Rain and lint can enter a hip drive through the open slot in which its lever swings. Something must part that space from the motor and circuit board beyond it.

Datum: the hip axis, on the outer face of the gear housing's arms, to which the part is fixed. Angles run from the housing's stiff side.

- Gear housing's hub: radius 35.5.
- Four hexagonal standoffs, 5.5 across flats, stand on the arms at radius 52.5, at 45, 135, 225 and 315 degrees. They must seat on metal.
- Two screw tubes, 7.1 across, pass at radius 54.8, at ±68 degrees. They arrive later, along the axis.
- A 1.2 mm cable passes at radius 54, at -29 degrees.
- The drive's cover has an inside radius of 60.4 here. Only at the hollow neck, near the stiff side, where the drive's wires come in past the rim, is the casing open further: to a radius of 84 over a width of 40, and to 65 for another 5 on either side.
- The motor's windings begin 2.4 above the arms.
- No load but splashes; 800 a year.

With 2.4 mm under the windings and no load, a flat film does the job. I take polycarbonate 0.5 thick, cut on a steel-rule die and bonded to the arms. A moulded wall would cost a tool and take more of the height.

The rim has a radius of 60, which leaves 0.4 to the cover, so the cover goes on without catching it. The bore's radius is 35.6, just over the hub.

Four 6.8 holes clear the standoffs, which measure 6.35 over their corners, so these seat on metal and not on film. The two tubes and the cable get notches open to the rim, 8.2 and 4.1 wide. One die cuts all of it in one stroke.

The gaps round rim and notches stay open: it turns splashes away, but it isn't a seal. The largest opening is at the neck, where the film ends 24 short of the casing to let the wires by; water that gets round to there can pass.

CAD program (build123d, mm):

```python
"""Splash wall. Stuck on the gear housing's arms, it shuts the motor and its board off from the lever's slot."""

import math
from build123d import *

WALL = 2
DRUM_R = 62.5
COVER_SCREW_R = 54.8
COVER_SCREW_TURN = 68
SPLASH_T, SPLASH_PLAY, SPLASH_POST_HOLE, SPLASH_NOTCH = 0.5, 0.5, 6.8, 8.2  # wall between the lever's slot and the motor
HOUSING_HUB_R = 35.5
POST_R = 52.5
POST_TURNS = (45, 135, 225, 315)
ENCODER_TURN = -29
LEAD_R = 54


def sin(a):
    return math.sin(math.radians(a))


def cos(a):
    return math.cos(math.radians(a))


def polar(r, *turns):
    return [(r * cos(a), r * sin(a)) for a in turns]


POSTS = polar(POST_R, *POST_TURNS)

rim = DRUM_R - WALL - SPLASH_PLAY
with BuildPart() as wall:
    with BuildSketch():
        Circle(rim)
        Circle(HOUSING_HUB_R + 0.1, mode=Mode.SUBTRACT)
        with Locations(*POSTS):
            Circle(SPLASH_POST_HOLE / 2, mode=Mode.SUBTRACT)
        for r, turn, wide in ((COVER_SCREW_R, -COVER_SCREW_TURN, SPLASH_NOTCH), (COVER_SCREW_R, COVER_SCREW_TURN, SPLASH_NOTCH), (LEAD_R, ENCODER_TURN, SPLASH_NOTCH / 2)):
            with PolarLocations(rim, 1, turn):  # for the shell's tubes and the encoder's lead
                SlotCenterToCenter(2 * (rim - r), wide, mode=Mode.SUBTRACT)
    extrude(amount=SPLASH_T)

result = wall.part
```
